Behind the two uprights of a robot's frame, one part holds the electronics and steadies the outer shells. Positions are y/z in mm, from the centre line and the floor. The uprights offer M4 threads at ±48/170, ±48/300 and ±48/465. It carries a motor driver on M4 screws at ±69/190 and ±69/262, and two circuit boards, 7 mm off its rear face, on M3 screws at ±47.5/285.5, ±47.5/356.5, ±51.5/384.5 and ±51.5/455.5. Shell blocks with M4 inserts meet its front at ±76/322 and ±76/470; bonding scatters them by half a millimetre, and a shopper may push there with 150 N. Cables come through from the front near 0/370 and outside the uprights near ±75/418. The shells leave 90 mm to each side below z 371, 98 above. The yearly need is 100.

Three groups of units share one plane, so a single flat plate saves brackets. I choose 3 mm 5052-H32, laser cut: light, and thick enough for pressed-in standoffs and clinch nuts, which let one person fit boards and driver from behind.

The plate spans z 162 to 480. It is 168 wide below, where the shells are closer, and 184 above. The shell blocks hang on its edges, 28 mm outside the uprights' screws. A push of 150 N bends it with 4,200 N mm; even a strip only 30 mm wide would see 4,200 / 45 = 93 MPa, about half the yield stress.

Holes for the blocks are 5.5 for M4, to take up the scatter; those at the uprights are 4.5. Standoff holes are 4.2 and clinch-nut holes 5.4, both reamed after cutting, because pressed parts need a true hole. Cables pass through a 72 × 10 slot in the middle and a 56 × 10 slot at each side. Rubber grommet strip, 1 mm thick inside the slots, lines all three, so that the cut edges don't chafe the cables.

CAD program (OpenSCAD, mm):

```openscad
// Back plate. In the comments y and z are the brief's; the program draws them along its x and y, with the plate's front face at its z = 0.

$fn = 96;

SIDES = [-1, 1];  // left, right
CLEAR = 4.5;  // ISO 273 clearance hole, M4
FLOAT = 5.5;  // wide M4 hole that takes up the scatter of formed and bonded pieces, under flanged heads
CLINCH_D = 5.4;  // hole for a self-clinching nut M4
BLOCKS_Z = [322, 470];  // leg, torso
WING_Y = 76;
UPRIGHT_Y = 48;
EDGE_Z = [170, 300, 465];
BACK_T = 3;
BACK_CORNERS = [[84, 162], [84, 374], [92, 388], [92, 480]];  // y, z
BACK_R = 6;  // radius of all corners
BACK_SLOT = [75, 418, 10, 56];  // y, z, width, length of the sensor cables' slots
BACK_WAY = [370, 72, 10];  // z, length and width of the slot for the computer's cables
DRIVER_Z = 226;
DRIVER_SCREWS = [69, 36];
BOARD_INSET = 4.5;
STANDOFF_D = 4.2;
POWER_BOARD = [104, 80];
POWER_Z = 321;
MOTION_BOARD = [112, 80];
MOTION_Z = 420;
eps = 0.01;

function corners(x, y) = [for (i = SIDES, j = SIDES) [i * x, j * y]];

function board_holes(size) = corners(size[0] / 2 - BOARD_INSET, size[1] / 2 - BOARD_INSET);

BACK_SCREWS = [for (z = EDGE_Z, s = SIDES) [s * UPRIGHT_Y, z]];
BACK_STANDOFFS = [
    for (board = [[POWER_BOARD, POWER_Z], [MOTION_BOARD, MOTION_Z]], p = board_holes(board[0]))
        [p[0], board[1] + p[1]]
];
WING_SCREWS = [for (z = BLOCKS_Z, s = SIDES) [s * WING_Y, z]];
DRIVER_HOLES = [for (p = corners(DRIVER_SCREWS[0], DRIVER_SCREWS[1])) [p[0], DRIVER_Z + p[1]]];

// A symmetric outline from the corners of one half, with all corners rounded.
module rounded_outline(half, r) {
    n = len(half);
    points = concat(half, [for (i = [n - 1:-1:0]) [-half[i][0], half[i][1]]]);
    offset(r = r) offset(delta = -r)  // outer corners
        offset(r = -r) offset(delta = r)  // inner corners
            polygon(points);
}

// A slot along x, by its overall length.
module slot(length, width) {
    hull()
        for (s = SIDES)
            translate([s * (length - width) / 2, 0])
                circle(d = width);
}

// In y and z.
module back_outline() {
    difference() {
        rounded_outline(BACK_CORNERS, BACK_R);
        for (s = SIDES)
            translate([s * BACK_SLOT[0], BACK_SLOT[1]])
                rotate(90)
                    slot(BACK_SLOT[3], BACK_SLOT[2]);
        translate([0, BACK_WAY[0]])
            slot(BACK_WAY[1], BACK_WAY[2]);
    }
}

module holes(d, centres) {
    for (p = centres)
        translate([p[0], p[1], -eps])
            cylinder(d = d, h = BACK_T + 2 * eps);
}

difference() {
    linear_extrude(height = BACK_T) back_outline();
    holes(CLEAR, BACK_SCREWS);
    holes(FLOAT, WING_SCREWS);
    holes(STANDOFF_D, BACK_STANDOFFS);
    holes(CLINCH_D, DRIVER_HOLES);
}
```
